Design the rear half of a tilting camera housing for a toy quadcopter, 200,000 a year. It also has to limit the tilt. Datum: tilt axis and the housing's middle, camera level, mm.
- Tilt: from level to 60° down, with a firm stop at each end.
- The front half is 17.6 x 10 and joins in the vertical plane through the axis. It has two holes, 1.4 across and 2.4 deep, at 5.6 to one side and 3.1 above and below the axis.
- Pins of 3.3 with O-rings need a 3.5 bore along the axis, shared by both halves.
- The craft's front wall begins 5.25 behind the axis. It has an opening 12.2 wide, whose floor is 4.1 below the axis. Above the opening, the nose's underside is 4.25 above the axis.
- A flat camera cable, 0.15 thick, leaves to the rear and must not be pinched at any tilt.

With a wall only 5.25 mm behind the axis, a square back would hit it on tilting. The back is therefore a drum of 5 mm radius about the axis, and its gap to the wall stays the same at every angle.

Two tabs reach 6.6 mm back into the wall's opening. With the camera level, they rest on the opening's floor. At 60° their upper edges, 7.2 mm from the axis, meet the nose's underside. The neighbours thus serve as stops and no extra piece is needed.

The tabs stand 7 mm apart, and the cable leaves between them through a 5.5 x 1.8 mm slot, free of both stops.

Two 1.2 mm pegs, 2 mm long, line up the halves for cementing. The part is an ABS moulding with 1.2 mm walls, parted at the joint plane and sprayed silver. Each peg stands on a rib 0.7 mm wide. A solid block there, 4.5 mm wide and 3 mm high at the joint, would leave a sink in the drum's silver face, and so would a rib of the wall's full 1.2 mm. Each peg is flattened at its sides to the same 0.7 mm, or it would overhang the rib and catch in the mould. In the 1.4 mm holes such pegs line up the halves within 0.15 mm sideways and 0.1 mm in height.

The part in CadQuery (millimetres):

```python
"""Camera back."""

from math import asin, cos, radians, sin
import cadquery as cq

CASE_WALL = 1.2
DRAFT = 1
PLAY = 0.1
SHELF_Z = 15.7
PIVOT_Z = 11.5
TILT_RANGE = 60
CAMERA_W = 17.6
CAMERA_H = 10
CAMERA_EDGE = 0.9
PEG_D, PEG_L, PEG_AT = 1.2, 2, ((-5.6, 3.1), (-5.6, -3.1))
PEG_RIB_W = 0.7  # under 60% of the wall, so that no sink shows outside
EYE_D = 3.5
TAB_X, TAB_W, TAB_T, TAB_R = 4.6, 2.2, CASE_WALL, 7.2  # two tabs limit the tilt, and the flex passes between them
FLEX_SLOT = (5.5, 1.8)
FLEX_Z = -1.6
CHIN_Z = SHELF_Z + PLAY / 2
TAB_ANGLE = radians(TILT_RANGE) - asin((CHIN_Z - PIVOT_Z) / TAB_R)  # below the level when the camera looks ahead; at full tilt it meets the chin
TAB_Y, TAB_Z = TAB_R * cos(TAB_ANGLE), -TAB_R * sin(TAB_ANGLE)


def front(y):
    """The plane at y, seen from the nose."""
    return cq.Workplane("XZ", origin=(0, y, 0))


def camera_pins(d):
    """A cylinder along the tilt axis."""
    return cq.Workplane("YZ").circle(d / 2).extrude(CAMERA_W, both=True)


def camera_drum(inset=0.0):
    """The rounded back of the camera, behind its tilt axis."""
    r, half = CAMERA_H / 2 - inset, CAMERA_W / 2 - inset
    drafted = cq.Workplane("ZX").rect(2 * CAMERA_H, 2 * half).extrude(CAMERA_H, taper=2 * DRAFT)
    return (
        cq.Workplane("XY")
        .polyline([(-half, 0), (half, 0), (half, r - CAMERA_EDGE), (half - CAMERA_EDGE, r), (CAMERA_EDGE - half, r), (-half, r - CAMERA_EDGE)])
        .close()
        .revolve(360, (0, 0, 0), (1, 0, 0))
        .intersect(drafted)
    )


room = camera_drum(CASE_WALL)
for x, z in PEG_AT:  # a rib under each peg
    rib = cq.Workplane("XY").box(PEG_RIB_W, CAMERA_H / 2, abs(z) + 2.2)
    room = room.cut(rib.translate((x, CAMERA_H / 4, z * 1.5)))

tab_l = TAB_Y / 2 + 0.4
tabs = (
    cq.Workplane("XY")
    .pushPoints([(TAB_X, TAB_Y - tab_l, TAB_Z - TAB_T), (-TAB_X, TAB_Y - tab_l, TAB_Z - TAB_T)])
    .box(TAB_W, tab_l, TAB_T, centered=(True, False, False))
)

pegs = (
    front(0)
    .pushPoints(PEG_AT)
    .circle(PEG_D / 2)
    .extrude(PEG_L)
    .faces("<Y")
    .edges()
    .chamfer(0.2)
    # flats, so that no peg overhangs its rib
    .intersect(cq.Workplane("XY").box(PEG_RIB_W, 4 * PEG_L, 2 * CAMERA_H).translate((PEG_AT[0][0], 0, 0)))
)

flex_slot = front(CAMERA_H).center(0, FLEX_Z).rect(*FLEX_SLOT).extrude(CAMERA_H)

result = (
    camera_drum()
    .union(tabs)
    .cut(room)
    .union(pegs)
    .cut(flex_slot)
    .cut(camera_pins(EYE_D))
)
```
